- Landing pad under each motor of a small drone.
- Datum: the arm's underside, on the motor axis.
- The arm is 2.5 mm thick, with a 4.2 mm hole on the axis. Above it is a pocket 5 mm across and 1.5 mm deep.
- Round the hole, on a 9 mm circle, sit four M2 nuts, 4 mm across flats, with screw tips reaching 2.3 mm below the arm. When motors are fitted, screw heads 4.3 mm across and 1.2 mm high take their place.
- Landing load: 20 N upwards. Nuts and screws must not touch the ground.
- Fitted and replaced from below by hand, with the nuts in place.
- 8,000 a year.

The free ground round the hole is between the four nuts, so the pad is an 8 mm disc with four 4.8 mm bites taken out. That leaves a cross whose spokes run between the nuts, and it clears the later screw heads too. At 2.8 mm high, it stands 0.5 mm below the screw tips.

I mould it in TPU, which cushions the landing and lets the foot fasten itself. A 4.1 mm stem passes through the arm and ends in a 4.8 mm barb, 0.3 mm a side over the hole. A 2.2 mm bore runs right through, so the barb can fold inwards as it is pushed in, and again as it strips from the mould.

The barb starts 0.2 mm above the arm and is 0.9 mm high, so it ends 0.4 mm below the pocket's roof. The landing load goes straight from pad to arm, not through the barb.

CAD program (CadQuery, mm):

```python
"""Foot. The origin is on the motor axis at the pad's underside, z up; the arm's underside is at z = FOOT_H."""

import cadquery as cq

BOTTOM_T = 2.5
PLAY = 0.2
SEAT_PCD = 9
FOOT_H, PAD_R = 2.8, 4                  # stands 0.5 below the tips of the seat screws
NUT_ROOM, FOOT_TURN = 4.8, 45           # its four spokes lie between the nuts
PLUG_D, FOOT_BORE = 4.1, 2.2
BARB_D, BARB_TIP, BARB_H = 4.8, 3.8, 0.9

# The pad lies between the four nuts and takes the landing; its hollow stem snaps through the arm's tip
barb_z = FOOT_H + BOTTOM_T + PLAY
pad = (
    cq.Workplane("XY")
    .circle(PAD_R)
    .extrude(FOOT_H)
    .faces(">Z")
    .workplane()
    .polarArray(SEAT_PCD / 2, FOOT_TURN, 360, 4)
    .circle(NUT_ROOM / 2)
    .cutThruAll()
)
stem = (
    cq.Workplane("XZ")
    .polyline([
        (0, 0),
        (PLUG_D / 2, 0),
        (PLUG_D / 2, barb_z),
        (BARB_D / 2, barb_z),
        (BARB_TIP / 2, barb_z + BARB_H),
        (0, barb_z + BARB_H),
    ])
    .close()
    .revolve(360, (0, 0, 0), (0, 1, 0))
)
foot = pad.union(stem).faces(">Z").workplane(origin=(0, 0, 0)).hole(FOOT_BORE)

result = foot
```
